Closing the underside of a hollow robot arm, whose top is shut by a screwed cover, this piece lies between two side shells of 1.9 mm stainless sheet, flush with their lower edges. The opening is 114.2 mm wide and 762.2 mm long, with an inside radius of 43.1 mm at one corner of the lower end and 1.9 mm at the diagonally opposite corner; internal bulkheads stand 1.9 mm above the shells' lower edge. A cable elbow with an M16 thread leaves 150 mm from the arm's outer lower end, 25 mm off the middle toward the rounded corner's side. The arm is twisted by up to 80 N m and is wiped down daily; 150 a year.

Without a floor the side shells are an open channel, which twists easily. Welded in all round, a flat sheet makes the lower wall of a closed box. I use 1.9 mm stainless 304, the same as the shells, so the welds heat both sides alike and the bulkheads stand directly on it.

For a box of about 116 x 120 mm, 80 N m gives a shear of 80,000 / (2 x 13,900 x 1.9) = 1.5 MPa, so the sheet is chosen for welding and not for strength.

The outline is cut by laser to 114 x 762 mm, 0.1 mm inside the shells on every side: it drops in and still leaves no gap to fill. Its corners follow the shells with radii of 43 and 2 mm. One 16.5 mm hole takes the elbow's thread, which a nut holds from inside.

The model, in build123d:

```python
"""Arm floor."""

from build123d import *

UP = (0, 0, 1)
STOUT = 1.9
ARM_W = 118
ARM_L = 766
ARM_NOSE = 45
HARNESS_OUT = (25, 150)
CUT = Mode.SUBTRACT


def around(middle, width):
    return middle - width / 2, middle + width / 2


def facing(point, way):
    """A plane at the point whose z looks the given way."""
    return Plane(origin=point, z_dir=way)


def outline(points):
    """A polygon; a point's third number rounds that corner."""
    with BuildSketch() as sketch:
        Polygon(*[p[:2] for p in points], align=None)
        for x, y, radius in (p for p in points if len(p) > 2 and p[2]):
            fillet(sketch.vertices().sort_by_distance((x, y, 0))[0], radius)
    return sketch.sketch


def pad(plane, points, amount, mode=Mode.ADD):
    extrude(plane * outline(points), amount, dir=plane.z_dir, mode=mode)


def holes(planes, d, depth, point=False):
    """Holes that go in behind each plane; point: blind, ending in the drill's cone."""
    with Locations(*planes):
        Cylinder(d / 2, depth, align=(Align.CENTER, Align.CENTER, Align.MAX), mode=CUT)
        if point:
            with Locations((0, 0, -depth)):
                Cone(0, d / 2, 0.3 * d, align=(Align.CENTER, Align.CENTER, Align.MAX), mode=CUT)


ARM_INSIDE = around(0, ARM_W - 2 * STOUT)

(left, right), play = ARM_INSIDE, 0.1
near, far = STOUT + play, ARM_L - STOUT - play
with BuildPart() as floor:
    pad(Plane.XY, [(left + play, near), (right - play, near, ARM_NOSE - near), (right - play, far), (left + play, far, 2)], STOUT)
    holes([facing((*HARNESS_OUT, STOUT), UP)], 16.5, STOUT)

result = floor.part
```
